Each landing leg of a drone meets the frame at a slant and must be removable after a hard landing. The part joins leg and frame. Datum: the point where the leg's axis meets the frame plate's level underside.

- Leg: aluminium tube, 25 mm outside with a 1.5 mm wall, leaning 21.6° from the vertical. Its end lies 8 mm from the datum along the axis. A 4.5 mm cross hole, 34 mm from the datum, lies in the plane of the lean.
- Frame plate: four M4 threads, 22 mm apart along the lean and 44 mm across it, centred on the datum. Screws enter from below.
- Load: up to 410 N along the leg when one foot lands first. A crossbar lower down takes the legs' spread.
- The four legs lean toward four different corners; one design must serve all.
- Spray drift and rinsing.
- 1,200 a year.

A slanted tube on a level plate would take a lot of machining in metal. At 1,200 a year a moulding in glass-filled nylon gives flange and socket at once.

The mould opens along the leg's axis, so the bore draws freely; it narrows slightly toward its 25.1 mm end. There a shoulder with a 23 mm opening takes the tube's end. The landing load, 410 N on 75 mm² of the tube's end, is only 5.5 MPa, and the M4 cross bolt merely keeps the leg in.

The socket holds 40 mm of tube in a wall of about 3 mm or more. The flange is about 45 x 56 mm and 4 mm thick. Its screw holes stand square to the flange and so at a slant to the mould's opening, and the cross bolt's hole lies square to that opening; all five are drilled afterwards in a jig.

The part is symmetrical about the plane of the lean, so it fits every corner.

The model, in FreeCAD:

```python
"""Leg socket. The origin is the datum; z runs up the leg's axis, so the flange lies at a slant, and x points the way that the leg leans."""

import math
import FreeCAD as App
import Part
from FreeCAD import Vector

DRAFT = 0.6  # moulded walls, degrees
M4_CLEAR = 4.5
SIDES = (-1, 1)
FRAME_Z = 476
TIE_PLATE_T = 6
LEG_D = 25
LEG_LEAN = 11.5
TRACK = 520
FOOT_D = 36
LEG_TOP_Z = FRAME_Z - TIE_PLATE_T
SKID_CORNERS = ((219, LEG_TOP_Z), (372, FOOT_D / 2), (200, FOOT_D / 2), (146, 142))
LEG_GAP, LEG_SOCKET_L, LEG_SOCKET_D, LEG_BOLT_AT, LEG_FLANGE, LEG_SCREWS = 8, 48, 32, 34, (42, 56, 4), (22, 44)


def tan(angle):
    return math.tan(math.radians(angle))


def corners(pitch, x=0, y=0):
    """The four places of a rectangular hole pattern."""
    return [(x + a * pitch[0] / 2, y + s * pitch[1] / 2) for a in SIDES for s in SIDES]


def oblong(length, width, radius, z):
    """A rectangular wire with rounded corners, at the height z."""
    x, y = length / 2 - radius, width / 2 - radius
    centres = [(x, y), (-x, y), (-x, -y), (x, -y)]
    arcs = [
        Part.makeCircle(radius, Vector(cx, cy, z), Vector(0, 0, 1), 90 * i, 90 * (i + 1))
        for i, (cx, cy) in enumerate(centres)
    ]
    edges = []
    for arc, following in zip(arcs, arcs[1:] + arcs[:1]):
        edges += [arc, Part.makeLine(arc.Vertexes[-1].Point, following.Vertexes[0].Point)]
    return Part.Wire(edges)


def rod(start, way, d, length):
    """A round bar, or a hole, from a point along a direction."""
    return Part.makeCylinder(d / 2, length, start, way)


def boss(d, root, tip):
    """A drafted pin of diameter d at its tip."""
    length = abs(tip - root)
    return Part.makeCone(d / 2 + length * tan(DRAFT), d / 2, length, Vector(0, 0, root), Vector(0, 0, tip - root))


def drafted(length, width, radius, root, tip, angle=DRAFT):
    """A rounded prism that narrows from the height root to the height tip."""
    inset = abs(tip - root) * tan(angle)
    return Part.makeLoft([
        oblong(length, width, radius, root),
        oblong(length - 2 * inset, width - 2 * inset, radius - inset, tip),
    ], True, True)


def skid_point(x, z):
    return Vector(x, TRACK / 2 - (z - FOOT_D / 2) * tan(LEG_LEAN), z)


LEG_TOP = skid_point(*SKID_CORNERS[0])
LEG_WAY = skid_point(*SKID_CORNERS[1]) - LEG_TOP
LEG_SLANT = math.degrees(LEG_WAY.getAngle(Vector(0, 0, -1)))
LEG_SEAT = App.Placement(Vector(0, 0, 0), App.Rotation(Vector(0, 1, 0), LEG_SLANT))  # the flange's face, seen from the leg


def above_seat(offset=0):
    """A block that fills the space above the seat, or above a plane parallel to it."""
    block = Part.makeBox(120, 120, 60, Vector(-60, -60, offset))
    return block.transformed(LEG_SEAT.toMatrix())


def leg_socket_blank():
    length, width, t = LEG_FLANGE
    flange = drafted(length, width + 0.4, 6, 12, -16).common(above_seat(-t))
    part = flange.fuse(boss(LEG_SOCKET_D, 12, -LEG_SOCKET_L)).removeSplitter()
    part = part.cut(above_seat())
    part = part.cut(boss(LEG_D + 0.1, -LEG_SOCKET_L, -LEG_GAP))
    return part.cut(boss(LEG_D - 2, 12, -LEG_GAP))


part = leg_socket_blank()
part = part.cut(rod(Vector(-LEG_SOCKET_D, 0, -LEG_BOLT_AT), Vector(1, 0, 0), M4_CLEAR, 2 * LEG_SOCKET_D))
seat_down = LEG_SEAT.Rotation.multVec(Vector(0, 0, -1))
for x, y in corners(LEG_SCREWS):
    # 1 mm beyond the flange at each end
    part = part.cut(rod(LEG_SEAT.multVec(Vector(x, y, 1)), seat_down, M4_CLEAR, LEG_FLANGE[2] + 2))

result = part.removeSplitter()
Part.show(result)
```
